A robot pendant has 15 small switches on a board behind its face. This part turns them into keys for gloved fingers and keeps dust out. 1,000 a year.

x right, y up from the pendant's centre, z out of the face:
- Board's front face at z = 8.5; the switches on it are 5.1 mm high.
- The housing's inner face is at z = 15.5, its outer face round the keys at z = 18.8. The housing and the board clamp the part between them.
- Switches at x = 95 and 110, in seven rows from y = 52.5 downward at 15 mm pitch, and one at (102.5, -55.5).
- The top two switches are start and stop, the ends of one rocker.
- Housing openings: 12.6 mm square, the rocker's 27.6 x 12.6.
- Room: a display ends at x = 87, screw bosses begin at x = 119.9, and the housing's wall is round, 132 mm from the centre.

One sheet of silicone can be keys, springs and seal together, so I mould the whole set in one piece by compression.

The space between board and housing is 7 mm. The mat's solid parts are to be clamped there and to seal round the openings. A mat of 7 mm would have no squeeze, and a moulding's usual 0.2 mm either way could leave it loose. So the mat is 7.3 mm thick, and even a thin one is squeezed by 0.1 mm. This squeeze pushes on the board with roughly 130 N. The board is 1.6 mm thick and its screws are at x = 66 and 122.5, so alone it would bow by 0.5 mm or more and let the squeeze go. I have asked the designer of the housing's rear half for posts behind it, up to z = 6.9, under both long edges of the mat and at most 35 mm apart. Those under the inner edge stand in the hollow of the grip and are some 60 mm long. The board also stops some 2 mm short of the mat's upper outer corner, so nothing presses the mat there, beside the rocker. I have asked the board's designer to widen it to the mat's outline. The mat seals all round only with both the posts and the wider board.

The mat is 30.6 mm wide, which just clears the display and the bosses, and its two outer corners follow the round wall.

Behind each key is a pocket 13.6 mm square, which leaves 1.4 mm of wall between neighbours. The key hangs over it in a web 0.3 mm thick, and this web is the spring. A 6 mm stem under the key ends 0.2 mm above the switch, so clamping the mat never presses one.

The web is only 0.74 mm wide between cap and pocket wall, and the key must go down about 0.45 mm: the gap of 0.2 mm and some 0.25 mm in the switch. In silicone of 50 Shore A, a web 0.6 mm thick would take about 9 N for that besides the switch's own force, too much for a key that is held down. At 0.3 mm it takes about 2.6 N. So thin a web can't have the 0.2 mm either way of the mat's thickness: the moulder is to hold it to 0.05 mm, as is usual for keypads.

The board closes the pockets from behind. Air shut into a single pocket would add about 1 N to a press, so two grooves 1 mm wide and 0.5 mm deep, across the back of the walls between the pockets, let it pass from one to the next. They run from the rocker's pocket to the last key's and join all fourteen. Neither reaches the mat's outer edge, where dust would get in.

The caps are 12 mm square at the root, taper slightly, and stand 2.2 mm proud of the face so that a glove finds them. The rocker is a single cap 27 mm wide with a stem at each end.

The model, in CadQuery:

```python
"""Key mat. Thirteen keys and a rocker on one mat. Each hangs in a thin web, with a stem 0.2 over each switch."""

import math
import cadquery as cq

BOARD = 1.6
PENDANT_R = 136
PENDANT_FRONT = 18
PENDANT_WALL = 2.5
KEY, KEY_PITCH, KEY_X, KEY_TOP, KEY_ROWS, KEY_PROUD, LAST_KEY_DROP = 12, 15, 102.5, 52.5, 7, 3, 3
MAT, KEY_POCKET, KEY_WEB, KEY_BOARD_Z, SWITCH_ROOM = (30.6, 129), 13.6, 0.3, 6.9, 5.3
MAT_SQUEEZE = 0.3  # how much thicker the mat is than the space between board and housing
VENT, VENT_X = (1, 0.5), 3.5  # width and depth of the grooves that join the pockets, and how far they lie from the mat's middle


def sin(degrees):
    return math.sin(math.radians(degrees))


PENDANT_CEILING = PENDANT_FRONT - PENDANT_WALL
KEYS = [*[(KEY_X + side * KEY_PITCH / 2, KEY_TOP - row * KEY_PITCH) for row in range(KEY_ROWS) for side in (-1, 1)], (KEY_X, KEY_TOP - KEY_ROWS * KEY_PITCH - LAST_KEY_DROP)]
KEY_CAPS = [((KEY_X, KEY_TOP), KEY_PITCH), *[(at, 0) for at in KEYS[2:]]]  # place and extra width: start and stop are the two ends of one rocker


def pad(width, length, z, height, corner, taper):
    """A drafted, rounded rectangle that stands on z, or hangs from it."""
    shrink = 2 * abs(height) * sin(taper)
    start, end = [cq.Sketch().rect(width - shrink * k, length - shrink * k).vertices().fillet(corner) for k in (0, 1)]
    return (
        cq.Workplane("XY", origin=(0, 0, z))
        .placeSketch(start, end.moved(cq.Location(cq.Vector(0, 0, height))))
        .loft(ruled=True)
    )


def post(d, z, height):
    """A drafted round that is d across at z."""
    return cq.Solid.makeCone(d / 2, d / 2 - abs(height) * sin(1), abs(height), cq.Vector(0, 0, z), cq.Vector(0, 0, height))


z, z_web = KEY_BOARD_Z + BOARD, PENDANT_CEILING - KEY_WEB
z_back = z - MAT_SQUEEZE  # drawn as moulded; the board presses it back to z
y_mid = (KEY_TOP + KEYS[-1][1]) / 2

outline = cq.Sketch().push([(KEY_X, y_mid)]).rect(*MAT).reset().circle(PENDANT_R - 4.5, mode="i")
part = cq.Workplane("XY", origin=(0, 0, z_back)).placeSketch(outline).extrude(PENDANT_CEILING - z_back, taper=1)

for (x, y), wider in KEY_CAPS:
    cap = pad(KEY + wider, KEY, PENDANT_CEILING, PENDANT_WALL + KEY_PROUD, 1.8, 2)
    part = part.union(cap.translate((x, y, 0)))
for (x, y), wider in KEY_CAPS:
    pocket = pad(KEY_POCKET + wider, KEY_POCKET, z_back, z_web - z_back, 2.6, 0.5)
    part = part.cut(pocket.translate((x, y, 0)))

# from the rocker's pocket to the last key's
vents = (
    cq.Workplane("XY", origin=(KEY_X, y_mid, z_back))
    .rarray(2 * VENT_X, 1, 2, 1)
    .box(VENT[0], KEY_TOP - KEYS[-1][1], 2 * VENT[1])
)
part = part.cut(vents)

stem = post(6, z_web, z + SWITCH_ROOM - z_web)
stems = cq.Workplane("XY").pushPoints(KEYS).eachpoint(lambda loc: stem.moved(loc))

result = part.union(stems)
```
